- Left or right wall of a box-shaped vacuum chamber for metal evaporation.
- Datum: the wall's lower front corner, inside the chamber. Floor and roof plates are 462 mm apart. The back of the door flange and the front of the rear wall are 341 mm apart. All four joints must be vacuum-tight.
- Both walls: four studs for a liner inside, 28 and 308 mm from the front, 46 and 346 mm up.
- Left wall, outside: two door hinge brackets, 20 mm wide, centred 12 mm from the front at the bottom and top corners.
- Right wall, outside: an 18 mm boss for the door hook, 25 mm from the front and 231 mm up, with two 8 mm stop pins near it.
- Load: atmosphere outside, 0.1013 N/mm² over the whole wall.
- Inside: 1 × 10⁻⁶ mbar, bake-out at 80 °C; no zinc, no paint.
- 60 a year. No money for forming tools.

Air pressure sets the thickness: the wall carries 0.1013 × 341 × 462 = 16 kN. It is a flat plate of 304L, laser-cut to 341 × 462 × 8 mm, TIG-welded into the box, then bead-blasted and passivated. Flat plate needs no forming tool, and the low-carbon grade keeps its corrosion resistance beside the welds.

- **8 mm thick:** with all four edges clamped, the wall would bend 0.0218 × 0.1013 × 341⁴ / (193,000 × 8³) = 0.30 mm. The stress at the long edges would be 0.424 × 0.1013 × 341² / 8² = 78 N/mm². At 5 mm it would be 200 N/mm², above the steel's yield point of about 170. The front edge is held less firmly, by a door flange whose uprights are only 20 mm wide and 15 mm thick, so the 8 mm wall bends more there. Even with that edge free, the stress at its ends would be about 0.9 × 0.1013 × 341² / 8² = 166 N/mm². That is just below yield when cold, but above the 150 or so that 304L keeps at the 80 °C bake-out. Only the skin at those two spots could then yield: a flat plate carries 1.5 times the bending that starts it, here 1.5 × 150 = 225 N/mm², so the wall would not give way.
- **No holes:** studs, brackets and boss are welded to the surface, so the wall has no leak path of its own.
- **Plain rectangle:** the same blank serves left and right.

CAD program (OpenSCAD, mm):

```openscad
// Side wall, drawn flat: x runs from front to rear, y upward.
// The lower front corner is at x = -165, y = 0.
// z = 0 is the left wall's outer face, or the right wall's inner face.

$fn = 96;

CH_W = 356;
CH_H = 462;
CH_WALL = 8;
CH_FLANGE_T = 15;
CH_FRONT = -180;  // the seal face
CH_BACK = CH_FRONT + CH_W;

PLATE_Y = CH_FRONT + CH_FLANGE_T;

translate([PLATE_Y, 0, 0])
    cube([CH_BACK - PLATE_Y, CH_H, CH_WALL]);
```
